On a motor shaft that turns at up to 2,020 rpm, this wheel is what a locking pin catches when the current fails. It is clamped between two friction linings, 38 mm outside, round a 22 mm thread, and slips there at 3.3 Nm; the pin stands 33.5 mm from the shaft's axis, where its 4 mm stem always passes the wheel and its 10 mm body rises into the wheel's path within about 3.8 ms, on a stroke of 3 mm. The joint is dry on this side, and 100 wheels are needed a year.

The pin has to find a gap while the shaft still turns, so the number of arms comes first. Pin and arm together block about 21°. With four arms 69° stay open, which at 2,020 rpm last 5.7 ms, longer than the pin's 3.8. Six arms would leave 3.2 ms, and the pin would strike an arm from below.

The arms end at a radius of 30.9 mm. That clears the stem by 0.6 mm and overlaps the pin's body by 2.4 mm.

At the slip torque an arm takes about 110 N. It tapers from 6 mm to 3 mm, and bending near the lining's edge stays around 115 MPa. Spring steel 301, 2 mm thick, leaves a wide reserve for the blow, and the 3 mm stroke leaves half a millimetre free on each side.

Laser cutting gives the whole outline, with 2 mm radii at the arms' roots. The bore is 22.2 mm, free on the thread, and tumbling takes off the burr.

The model, in CadQuery:

```python
"""Large brake star. Clamped between two linings (friction 0.35), it slips at 3.3 N m: the joint's peak torque as the motor shaft feels it, and under the reducer's.

At full speed the gap between two arms lies over the pin for 5.7 ms."""

import math
import cadquery as cq

star_r = 31
star_arms = 4
lining_d = 38  # the friction washers on both faces of the star
tail_d = 22  # the fine thread under the brake nut
STAR_T = 2
BRAKE_ANGLE = 120
STAR_ARM_W = (6, 3)

root, tip = STAR_ARM_W
arm = (
    cq.Workplane("XY")
    .polyline([(0, -root / 2), (lining_d / 2 - 2, -root / 2), (star_r - 0.1, -tip / 2), (star_r - 0.1, tip / 2), (lining_d / 2 - 2, root / 2), (0, root / 2)])
    .close()
    .extrude(STAR_T)
    .edges("|Z and >X")
    .fillet(0.5)
)

star = cq.Workplane("XY").circle(lining_d / 2).extrude(STAR_T)
for i in range(star_arms):
    star = star.union(arm.rotate((0, 0, 0), (0, 0, 1), i * 360 / star_arms))

star = (
    star.edges("|Z")
    .filter(lambda e: abs(math.hypot(e.Center().x, e.Center().y) - lining_d / 2) < 0.01)
    .fillet(2)
)
star = star.cut(cq.Workplane("XY").circle(tail_d / 2 + 0.1).extrude(STAR_T))

result = star.rotate((0, 0, 0), (0, 0, 1), BRAKE_ANGLE + 180 / star_arms)
```
